- Carrying handle of a pool robot, at the front of its upper body. One per machine, 40,000 a year.
- Load: 200 N upward in the middle of the grip, when the machine is hauled out full of water.
- Seat: two flats on the body's 2.5 mm wall, one each side, from 95 mm outward of the centre plane. Their normal leans forward 27° from vertical. Each runs 35 mm rearward from a datum line.
- Holes in each flat, as distance behind the datum line and from the centre plane: screw clearance, about 5.6 mm, at (12.5, 107) and (22, 123); locating, about 4.4 mm, at (25, 107). All can be reached from inside the body.
- The datum line is 216 mm above the floor; the machine may be 320 mm high.
- A whole adult hand must fit through.
- Around the handle, measured level and plumb from the datum line: between the flats the body's front lip lies 8 mm ahead and 7 mm up, and the top cover's front stands 36 mm behind and 45 mm up. Behind each flat the body's wall rises to a point 33 mm behind and 34 mm up.
- Sun, chlorinated water. It must not hold air when the machine sinks.

The handle is one ASA moulding, chosen for sun, and drawn along its legs. Everything therefore follows the 27° lean: legs, bosses and pegs.

The grip is a channel with 2.5 mm walls, open below, about 35 mm deep and 23 mm high. Taken as a simple beam over the 190 mm opening, 200 N gives 9.5 N m and roughly 15 N/mm² at its lower edges. Two cross ribs, 32 mm either side of the middle, keep the channel from spreading.

The grip's lower edge stands 66 mm from the flats, measured along the lean, so that a whole hand fits through. It clears the body's front lip by about 56 mm and the top cover by 44 mm, and a large hand is some 38 mm thick at the knuckles. A grip 30 mm lower would clear them by only 27 mm and 20 mm. The top lies about 309 mm above the floor, within the 320 mm allowed.

Each leg has two 8.8 mm bosses with 4.1 mm pilots for 4.8 mm thread-forming screws driven from inside the body, so no screw shows. The core draws from below, so the bosses run up to the roof, and their pilots follow them, 86 mm and 66 mm deep, to keep thick plastic from sinking there. The core pins for these are slender and may bend as the leg fills, which the mould's trial must show. A 3.6 mm peg beside the bosses only guides the leg onto its seat. A rib ties it to the forward boss: standing free for some 85 mm below the roof, it would bend by almost 4 mm under 1 N. The screws place the leg, within 0.4 mm, and carry the load across it. That is 200 N × sin 27° = 91 N, or 45 N at each forward screw, whose boss is tied to the front wall; it presses on the body's 2.5 mm wall with about 4 N/mm².

The line of the pull meets the plane of the flats some 20 mm ahead of the datum line, so it also tips the legs over the flats' rear edge, 35 mm behind that line. The 178 N along the lean then give 178 N × 55 mm = 9.8 N m, or about 170 N of pull in each forward screw, which holds well over 1 kN in ASA. The flats take the same pull, and the body's designer is asked to allow for it.

The sides of the opening lean about 3.5°, because cavity and core shut against each other there. Small vents in the roof of the grip and of both legs let the air out. The roof rises rearward, so they lie close to its rear edge, 29 mm behind the datum line; at 17.5 mm, about 7 cm³ would stay under that edge.

CAD program (CadQuery, mm):

```python
"""Handle, in its own frame: X runs rearward up the flats from the datum line, Y from the centre plane, Z along the flats' normal, 27 degrees forward of vertical.

The outlines HANDLE, HANDLE_HEM and HANDLE_BACK are in the robot's frame: Z up from the floor, X rearward from 18.6 ahead of the datum line.
"""

import math
import cadquery as cq

WALL = 2.5
FINE = 0.6  # draft of ribs, bosses and vents
SEAM = 0.5
ROUND, ROOT = 1.25, 0.65  # inside corners between walls, and at the roots of ribs and bosses
SIDES = (-1, 1)
ANYWHERE = (-500, 500)
HANDLE_TILT, HANDLE_FOOT, GRIP_HALF, HANDLE_BLEND = 27, (18.6, 216), 95, 2.5
HANDLE = [(205, 19.5, 148.3, 38), (226, 14.2, 143.6, 36), (240, 7.1, 139.5, 34), (256, -0.6, 132.5, 31), (283, -13.5, 128, 29.2), (297, -20.2, 124, 28), (306, -24.5, 114, 26), (315, -28.8, 96, 24)]
HANDLE_SEAT, HANDLE_CORNER, HANDLE_HEEL = 35.2, 5, (52, 250.4)  # length of the legs' seat, its corner, and the top of the wall behind it
HANDLE_SCREWS = [(u, s * y) for s in SIDES for u, y in ((12.5, 107), (22, 123))]  # across the leg, from the centre plane
HANDLE_PEGS, HANDLE_PEG = [(25, s * 107) for s in SIDES], 3.6
GRIP_RIBS, LEG_VENTS = (-32, 32), [(29, s * 101.5) for s in SIDES]


def tan(degrees):
    return math.tan(math.radians(degrees))


def polar(r, degrees, centre=(0, 0)):
    return centre[0] + r * math.cos(math.radians(degrees)), centre[1] + r * math.sin(math.radians(degrees))


def lookup(rows, x, column=1):
    """The value of a table at x, on straight lines between its rows."""
    a, b = next(((a, b) for a, b in zip(rows, rows[1:]) if x <= b[0]), rows[-2:])
    return a[column] + (b[column] - a[column]) * (x - a[0]) / (b[0] - a[0])


def rect(x0, x1, y0, y1, r=0):
    return [(x0, y0, r), (x1, y0, r), (x1, y1, r), (x0, y1, r)]


def about(x, y, wide, long, r=0):
    return rect(x - wide / 2, x + wide / 2, y - long / 2, y + long / 2, r)


def inset(points, by):
    """The outline (x, y[, corner radius]) moved inward."""
    flat = [cq.Vector(p[0], p[1]) for p in points]
    turn = math.copysign(1, sum(a.cross(b).z for a, b in zip(flat, flat[1:] + flat[:1])))
    moved = []
    for k, p in enumerate(flat):
        a, b = (p - flat[k - 1]).normalized(), (flat[(k + 1) % len(flat)] - p).normalized()
        q = p + cq.Vector(-a.y - b.y, a.x + b.x) * (turn * by / (1 + a.dot(b)))
        r = points[k][2] if len(points[k]) > 2 else 0
        moved.append((q.x, q.y, r and max(r - by * turn * math.copysign(1, a.cross(b).z), 0.3)))
    return moved


def sketch(points, height=0, on="XY"):
    """A closed outline from corners (x, y[, radius]), at a height over a plane."""
    flat = [cq.Vector(p[0], p[1]) for p in points]
    path = cq.Workplane(on).workplane(offset=height)
    for k, p in enumerate(flat):
        r = points[k][2] if len(points[k]) > 2 else 0
        a, b = (flat[k - 1] - p).normalized(), (flat[(k + 1) % len(flat)] - p).normalized()
        half = math.acos(max(-1, min(1, a.dot(b)))) / 2
        reach = r / math.tan(half)
        start, end = p + a * reach, p + b * reach
        path = path.lineTo(start.x, start.y) if k else path.moveTo(start.x, start.y)
        if r:
            middle = p + (a + b).normalized() * (r / math.sin(half) - r)
            path = path.threePointArc((middle.x, middle.y), (end.x, end.y))
    return path.close()


def pad(points, start, end, draft):
    """Extrudes an outline from start to end; it shrinks on the way by the draft."""
    far = inset(points, abs(end - start) * tan(draft))
    return cq.Workplane(obj=cq.Solid.makeLoft([sketch(points, start).val(), sketch(far, end).val()], True))


def across(points, half=250):
    """Extrudes a side view to both sides of the centre plane."""
    return sketch(points, on="XZ").extrude(half, both=True)


def turned(profile, at=(0, 0)):
    """Revolves (radius, height) about the vertical through a point."""
    return cq.Workplane("XZ", origin=(at[0], at[1], 0)).polyline(profile).close().revolve(360, (0, 0, 0), (0, 1, 0))


def pin(at, d, start, end, draft=0):
    """A round boss or hole, d across at its start."""
    return turned([(0, start), (d / 2, start), (d / 2 - abs(end - start) * tan(draft), end), (0, end)], at)


def corners(body, y=ANYWHERE, z=ANYWHERE, sharper=20):
    """A solid's sharp outside edges whose middles lie in a box; y counts to both sides of the centre plane."""
    shape, found = body.val(), []
    for edge in shape.Edges():
        p = edge.positionAt(0.5)
        if y[0] < abs(p.y) < y[1] and z[0] < p.z < z[1]:
            faces = edge.ancestors(shape, "Face").Faces()
            if len(faces) == 2:
                a, b = (face.normalAt(p) for face in faces)
                # just beyond one face and behind the other is open air only at an outside edge
                if math.degrees(a.getAngle(b)) > sharper and not shape.isInside(p + (a - b) * 0.01):
                    found.append(edge)
    return body.newObject(found)


def near(value, within=0.1):
    return value - within, value + within


def plan_loft(rows, wall=0, rear=175, steps=18):
    """A smooth body through level sections with a bowed front and straight sides."""
    sections, low, high = [], rows[0][0], rows[-1][0]
    for k in range(steps + 1):
        z = low + (high - low) * k / steps
        front, half, depth = (sum(lookup(rows, z + e, c) for e in (-3, 0, 3)) / 3 for c in (1, 2, 3))
        front += wall * math.hypot(1, (lookup(rows, z + 4, 1) - lookup(rows, z - 4, 1)) / 8)
        half -= wall * math.hypot(1, (lookup(rows, z + 4, 2) - lookup(rows, z - 4, 2)) / 8)
        depth -= wall
        bow = [[(front, 0), (front, s * 0.9 * half), (front + 0.22 * depth, s * half), (front + depth, s * half)] for s in SIDES]
        section = (
            cq.Workplane("XY", origin=(0, 0, z))
            .bezier(bow[0][::-1])
            .bezier(bow[1])
            .lineTo(rear, half)
            .lineTo(rear, -half)
            .close()
        )
        sections.append(section.val())
    return cq.Workplane(obj=cq.Solid.makeLoft(sections))


HANDLE_HEM = [polar(-50, HANDLE_TILT, HANDLE_FOOT), (*polar(HANDLE_SEAT - SEAM, HANDLE_TILT, HANDLE_FOOT), HANDLE_CORNER), (HANDLE_HEEL[0] - SEAM, HANDLE_HEEL[1])]
HANDLE_BACK = [(23.9, 287.7, 120), (10.4, 308.7, 3), (-43.6, 290.3)]
GRIP_OPENING = [(-GRIP_HALF - 2, -20), (GRIP_HALF + 2, -20), (GRIP_HALF - 3.4, 66, 14), (3.4 - GRIP_HALF, 66, 14)]  # high enough for a whole hand; its sides lean for the mould's shut-off


def upright(body):
    """From the robot's frame to the handle's own."""
    return body.translate((-HANDLE_FOOT[0], 0, -HANDLE_FOOT[1])).rotate((0, 0, 0), (0, 1, 0), HANDLE_TILT)


def handle_skin():
    body = plan_loft(HANDLE, rear=70, steps=13).intersect(across([*HANDLE_HEM, *HANDLE_BACK]))
    body = body.edges("%BSPLINE").filter(lambda e: HANDLE_BACK[0][1] <= e.positionAt(0.5).z <= 330).fillet(HANDLE_BLEND)
    part = upright(body).cut(sketch(GRIP_OPENING, -20, "YZ").extrude(90))
    for at in HANDLE_PEGS:  # guide each leg onto its seat
        part = part.union(turned([(0, 0.1 - WALL), (HANDLE_PEG / 2 - 0.4, 0.1 - WALL), (HANDLE_PEG / 2, 0.5 - WALL), (HANDLE_PEG / 2, 1), (0, 1)], at))
    for at in (*((29, y) for y in GRIP_RIBS), *LEG_VENTS):  # let the air out of grip and legs, where the roof is highest
        part = part.cut(pad(about(*at, 3.4, 6 if at[1] in GRIP_RIBS else 3.4, 1.6), 81, 100, -FINE))
    return part


def handle_room():
    back, ridge, front = HANDLE_BACK
    body = plan_loft([(200, 20.7, 149.4, 38), *HANDLE[1:]], WALL, rear=75, steps=13)
    body = body.intersect(across(inset([(-40, 170), (80, 170), (70, 225.4), back, (*ridge[:2], WALL + 2), front], WALL)))
    body = corners(body, z=(240, 330)).fillet(ROUND)
    part = upright(body)
    for s in SIDES:
        part = part.cut(pad(rect(-20, 70, s * (GRIP_HALF + 0.9), s * (GRIP_HALF + 3)), 0, 100, -FINE))
    part = corners(part, y=near(GRIP_HALF, 7), z=(5, 100)).fillet(1)
    for y in GRIP_RIBS:
        part = part.cut(pad(about(20, y, 70, 1.4), 69, 100, -FINE))
    part = corners(part, y=near(GRIP_RIBS[1], 5), z=(66, 100)).fillet(ROOT)
    for u, y in HANDLE_SCREWS[::2]:  # ties the forward boss to the wall
        part = part.cut(pad(rect(-5, u - 3, y - 2, y + 2), 0, 94, -FINE))
    for at, depth in zip(HANDLE_SCREWS, 2 * (86, 66)):  # cored far beyond the screws, against sink marks
        part = part.cut(pin(at, 8.8, 0, 94, -FINE))
        part = part.union(pin(at, 4.1, -1, depth, 0.55))
    for at in HANDLE_PEGS:
        part = part.cut(pin(at, HANDLE_PEG + 0.02, -WALL, 94, -0.5))
        part = part.cut(pad(rect(at[0] - 9, at[0], at[1] - 0.6, at[1] + 0.6), 0, 94, -FINE))  # ties the peg to the forward boss
    return part


result = handle_skin().cut(handle_room())
```
